A safety scanner's indicator lights sit behind the rounded corner of a sheet-metal robot cover and must be seen from outside through an opening 35 mm high and 52 degrees wide. The corner's inner radius is 41 mm; its curve runs from 12 to 90 degrees, and the opening is centred at 45. We want the opening closed with something clear that lies against the inside of the cover, in a dry warehouse where it may be knocked by hands and boxes, and we need 400 a year.

Polycarbonate takes knocks that would crack acrylic, and at 1 mm it bends easily. At 400 a year a mould isn't worth paying for, so the pane is a rectangle sheared from sheet (a laser would char polycarbonate's edges), bent hot over a form to an outer radius of 41 mm. It then lies flat against the corner with no gap for the glue to fill.

The pane is 45 mm high, which leaves a 5 mm glue edge above and below the opening. It spans 64 degrees, 6 more than the opening at each side, or about 4 mm of glue edge. It can't go much wider: its end at 13 degrees is only about 1 mm from where the cover's curve stops, and beyond that a round pane would stand off the sheet. With one radius and square ends there is no left or right version.

The model, in build123d:

```python
"""Status window. A pane bent to the inside of the corner. Its middle, on +x here, sits at 45 degrees on the cover."""

from build123d import *

CORNER_R = 45
RIM_T = 2.5
RIM_PLAY = 1.5  # from the cover's inner face out to the rim of the robot's deck, whose outer corner radius is CORNER_R
RIM_OUT = RIM_T + RIM_PLAY
SKIN_CORNER_R = CORNER_R - RIM_OUT
PANE_T, PANE_H, PANE_ANGLE = 1, 45, 64


def corner_sector(inner, outer, height, angle):
    """Part of a ring about z, centred on +x."""
    with BuildPart() as sector:
        with BuildSketch(Plane.XZ.rotated((0, 0, -angle / 2))):
            with Locations(((inner + outer) / 2, 0)):
                Rectangle(outer - inner, height)
        revolve(axis=Axis.Z, revolution_arc=angle)
    return sector.part


inner = SKIN_CORNER_R - PANE_T
with BuildPart() as pane:
    add(corner_sector(inner, SKIN_CORNER_R, PANE_H, PANE_ANGLE))

result = pane.part
```
